Four uprights carry the shoulders, neck and electronics of a reception robot, and one design should serve all four places. Heights count from the upright's foot, which stands on a flat steel bar 36 mm wide. The tops end at 919 mm, flush with the rails that carry the neck's plate. Shoulder plates are held by M6 bolts that run across the robot at 769 and 879 mm; on the front pair, an electronics tray is held by M4 screws that run fore and aft at 354 and 634 mm. Level rails, 20 mm square, meet the uprights' sides. The worst load is a visitor's push of 90 N at 886 mm. The yearly need is 120, for dry rooms.

The post has to be straight, easy to join to rails on all sides, and stiff enough for a push near its top. Square steel tube of 20 x 20 x 2 mm, sawn to 919 mm, gives flat faces for the rails and welds readily to them and to the foot bar.

Even if one post took the whole push as a free cantilever, it would see 90 × 886 = 80 N m. With a section modulus of 741 mm³, rounded corners counted, that is 108 MPa, under half the yield of 235 MPa. In the frame, four posts and the rails share it.

Holes of 6.6 mm go through both walls for the shoulder bolts, and 4.5 mm holes at right angles take the tray's screws. All four posts get both sets, although only the front pair uses the tray's, so there is one part to saw, drill and stock.

The model, in FreeCAD:

```python
"""Post."""

import FreeCAD as App
import Part
from FreeCAD import Vector

PLATE_Z, PLATE_T = 34, 6
FLOOR_Z = PLATE_Z + PLATE_T
TUBE = 20
TUBE_WALL = 2
FRAME_TOP = 965
FOOT = (320, 36, 6)
POST_Z = FLOOR_Z + FOOT[2]
CHEEK_BOLT_Z = (815, 925)
TRAY_Z = 540
TRAY_SCREW_Y = 140
CLEAR = {2: 2.4, 3: 3.4, 4: 4.5, 5: 5.5, 6: 6.6, 8: 9}  # ISO 273


def drill(shape, places, d, depth):
    """Holes that go into the piece from each place, given as point and direction."""
    return shape.cut([Part.makeCylinder(d / 2, depth, point, direction) for point, direction in places])


POST_LENGTH = FRAME_TOP - POST_Z
POST_BOLTS = [(Vector(TUBE / 2, 0, z - POST_Z), Vector(-1, 0, 0)) for z in CHEEK_BOLT_Z]
POST_TRAY_BOLTS = [
    (Vector(0, -TUBE / 2, TRAY_Z + side * TRAY_SCREW_Y - POST_Z), Vector(0, 1, 0)) for side in (-1, 1)
]


def rounded_bar(length, wide, high, radius):
    bar = Part.makeBox(wide, high, length, Vector(-wide / 2, -high / 2, 0))
    return bar.makeFillet(radius, [e for e in bar.Edges if e.BoundBox.ZLength > length / 2])


def square_tube(length, wide=TUBE, high=TUBE):
    outer = rounded_bar(length, wide, high, TUBE_WALL + 0.5)
    inner = rounded_bar(length, wide - 2 * TUBE_WALL, high - 2 * TUBE_WALL, 0.5)
    return outer.cut(inner)


p = square_tube(POST_LENGTH)
p = drill(p, POST_BOLTS, CLEAR[6], TUBE)
p = drill(p, POST_TRAY_BOLTS, CLEAR[4], TUBE)

result = p
Part.show(result)
```
